A small gear on the output tube of a robot joint drives a sensor that only has to tell which turn the motor is in, so errors up to 1.8° of joint angle either way do no harm. The tube is 21.4 mm across above a shoulder (z = 0); a 30-tooth nylon pinion of module 0.5 stands 22.6 mm from its axis at z 4 to 6.5 and must turn twice per joint turn. Circuit boards lie at z -0.8 and z 7.2, the gear must be removable from the tube, and it runs dry at up to 225°/s with next to no torque. Three go into each arm, 3,000 a year.

Twice the pinion's 30 teeth makes 60, with a pitch diameter of 30 mm. Free-cutting brass turns and hobs easily and runs dry against nylon.

The toothed part is 2.5 mm wide, like the pinion. Below it a hub 4 mm long stands on the tube's shoulder, which sets the height without measuring. The whole gear is 6.5 mm high and clears both boards.

The hub is 27.4 mm across, less than the 28.75 mm root circle, so the hob runs out past it. Its 3 mm wall takes a radial M2 set screw, which lets the gear come off again. The bore is 21.46 mm, an easy slide on the tube.

The teeth are cut 0.08 mm thin. With the same on the pinion and 0.1 mm of extra centre distance, play is about 0.23 mm at the pitch circle, or 0.9° in all. The sensor allows 3.6°.

CAD program (CadQuery, mm):

```python
"""Large tube gear. Here z = 0 is the underside of the teeth, 4 above the tube's shoulder."""

import math
import cadquery as cq

TUBE_R = 11
MODULE = 0.5
WHEEL_TEETH = 60
GEAR_Z = (36, 38.5)
BACKLASH = 0.08  # off each gear's teeth; the geared sensor only counts the motor's turns, for which 1.8 degrees each way will do
HUB_WALL, HUB_LENGTH, HUB_PLAY = 3, 4, 0.03
SCREW = 2


def polar(r, angle):
    return r * math.cos(math.radians(angle)), r * math.sin(math.radians(angle))


def tan(angle):
    return math.tan(math.radians(angle))


def gear_outline(teeth):
    """Involute teeth of 20 degrees; the first points along +x."""
    pitch_r = MODULE * teeth / 2
    base_r, tip_r, root_r = pitch_r * math.cos(math.radians(20)), pitch_r + MODULE, pitch_r - 1.25 * MODULE

    def flank(r, tooth, side):
        pressure = math.acos(min(base_r / r, 1))
        half = (math.pi * MODULE / 2 - BACKLASH) / (2 * pitch_r) + tan(20) - math.radians(20) - math.tan(pressure) + pressure
        return polar(r, 360 * tooth / teeth + side * math.degrees(half))

    outline = cq.Workplane("XY").moveTo(*flank(root_r, 0, -1))
    for k in range(teeth):
        if k:
            outline = outline.lineTo(*flank(root_r, k, -1))
        outline = (
            outline.threePointArc(flank(pitch_r, k, -1), flank(tip_r, k, -1))
            .lineTo(*flank(tip_r, k, 1))
            .threePointArc(flank(pitch_r, k, 1), flank(root_r, k, 1))
        )
    return outline.close()


tube_neck_r = TUBE_R - 0.3

hub = cq.Workplane("XY").circle(tube_neck_r + HUB_WALL).extrude(-HUB_LENGTH)

# the tapped hole for the gear's screw, through the hub's wall
gear_screw_hole = (
    cq.Workplane("YZ", origin=(tube_neck_r - 0.2, 0, -HUB_LENGTH / 2))
    .circle(SCREW / 2)
    .extrude(HUB_WALL + 0.25)
    .rotate((0, 0, 0), (0, 0, 1), 315)
)

result = (
    gear_outline(WHEEL_TEETH)
    .extrude(GEAR_Z[1] - GEAR_Z[0])
    .union(hub)
    .faces("<Z")
    .workplane(origin=(0, 0, 0))
    .hole(2 * (tube_neck_r + HUB_PLAY))
    .cut(gear_screw_hole)
)
```
